A prosthetic leg's nylon socket is clamped between an anchor outside its end and this part inside. Four M6 countersunk screws, heads 13.44 mm across, stand on a 36 mm square about the centre and pass through metal spacers, 10 mm across with a 6.4 mm bore, set in the 14 mm nylon floor. A 1 mm rubber seal lies over the part and its screws, so nothing may stand proud. The recess can be up to 60 mm square and 6 mm deep, seal excluded. A step bends the joint with 212 N m; tipping over the anchor's edge, 42 mm from the far screws, this pulls about 2.5 kN in each of two screws. We need 200 a year.

The part must spread four screw heads over nylon and leave a flat top for the seal. A flat plate does this, so I cut it by laser from 4.76 mm 6061-T6 sheet, then drill and countersink it.

The thickness comes from the heads. A 13.44 mm countersink over a 6.6 mm hole is 3.4 mm deep, which leaves 1.3 mm of straight hole below it. In 3 mm sheet the cone would break through and the heads would bear on the spacers.

The plate is 52 mm square. Each hole then lies 8 mm from two edges, with 1.3 mm of metal outside the countersink. The corners have the same 8 mm radius, centred on the holes, so that this rim stays even and no sharp corner presses into the nylon.

The part in build123d (millimetres):

```python
"""Socket plate."""

import math
from collections import namedtuple
from build123d import *

SIDES = (1, -1)  # both ways from the centre, along x and y
PITCH = {2: 0.4, 2.5: 0.45, 3: 0.5, 4: 0.7, 5: 0.8, 6: 1, 8: 1.25, 10: 1.5}
CLEAR = {2: 2.2, 2.5: 2.7, 3: 3.4, 5: 5.5, 6: 6.6, 8: 9}
SINK = {3: 6.72, 5: 11.2, 6: 13.44}  # ISO 10642 heads
DOWN = (0, 0, -1)
Bore = namedtuple("Bore", "at way d depth kind sink through", defaults=("drill", 0, False))


def polar(radius, degrees, about=(0, 0)):
    return (about[0] + radius * math.cos(math.radians(degrees)), about[1] + radius * math.sin(math.radians(degrees)))


def slant(origin, degrees, along, across=0):
    """A place along a slanted line, and to the left of it."""
    return polar(across, degrees + 90, polar(along, degrees, origin))


def leg(hypotenuse, other):
    return math.sqrt(hypotenuse**2 - other**2)


def oblong(u0, u1, v0, v1, r=0):
    return [(u0, v0, r), (u1, v0, r), (u1, v1, r), (u0, v1, r)]


ANCHOR_SQUARE = 36  # four-hole socket pattern, M6
ANCHOR_SPOTS = [(a * ANCHOR_SQUARE / 2, b * ANCHOR_SQUARE / 2) for a in SIDES for b in SIDES]
PLATE_T, PLATE_W = 4.76, 52
PLATE_OUTLINE = oblong(-PLATE_W / 2, PLATE_W / 2, -PLATE_W / 2, PLATE_W / 2, (PLATE_W - ANCHOR_SQUARE) / 2)
PLATE_HOLES = [Bore((*p, PLATE_T), DOWN, CLEAR[6], PLATE_T, sink=SINK[6], through=True) for p in ANCHOR_SPOTS]


def segments(points, closed=True):
    """An outline as (start, end, radius) pieces; radius 0 is a line."""
    spots, out = [Vector(*p[:2]) for p in points], []
    for k, p in enumerate(points):
        here = spots[k]
        if len(p) == 3 and p[2]:
            a, b = (spots[k - 1] - here).normalized(), (spots[(k + 1) % len(spots)] - here).normalized()
            back = p[2] / math.tan(math.radians(a.get_angle(b)) / 2)
            out += [(here + a * back, 0), (here + b * back, math.copysign(p[2], b.cross(a).Z))]
        else:
            out.append((here, p[3] if len(p) == 4 else 0))
    pairs = zip(out, out[1:] + out[:1] * closed)
    return [((a.X, a.Y), (b.X, b.Y), r) for (a, _), (b, r) in pairs if (a - b).length > 1e-6]


def arc_middle(a, b, radius):
    half = math.dist(a, b) / 2
    rise = math.copysign(abs(radius) - leg(max(abs(radius), half), half), radius)
    return slant(a, math.degrees(math.atan2(b[1] - a[1], b[0] - a[0])), half, -rise)


def sketch(points, plane=Plane.XZ):
    edges = [Edge.make_three_point_arc(a, arc_middle(a, b, r), b) if r else Edge.make_line(a, b) for a, b, r in segments(points)]
    return plane * Face(Wire(edges))


def pilot(hole):
    """Diameter and depth of the drill that comes before a tap or reamer."""
    if hole.kind == "tap":
        return round(hole.d - PITCH[hole.d] + 0.001, 2 if hole.d < 3 else 1), hole.depth + 1.6 * PITCH[hole.d]
    return (round(hole.d - 0.2, 1), hole.depth + 0.6) if hole.kind == "ream" else (hole.d, hole.depth)


def cutters(holes):
    """The room of each hole, with its pilot, drill point and countersink."""
    out = []
    for hole in holes:
        r, (small, deep) = hole.d / 2, pilot(hole)
        mouth = [(0, 0), (hole.sink / 2, 0), (r, hole.sink / 2 - r)] if hole.sink else [(0, 0), (r, 0)]
        point = small / 2 / math.tan(math.radians(59))
        floor = [(0, hole.depth)] if hole.through or hole.kind == "flat" else [(small / 2, hole.depth), (small / 2, deep), (0, deep + point)]
        out.append(Plane(hole.at, z_dir=hole.way) * Solid.revolve(sketch([*mouth, (r, hole.depth), *floor]), 360, Axis.Z))
    return out


with BuildPart() as plate:
    extrude(sketch(PLATE_OUTLINE, Plane.XY), amount=PLATE_T)
    add(cutters(PLATE_HOLES), mode=Mode.SUBTRACT)

result = plate.part
```
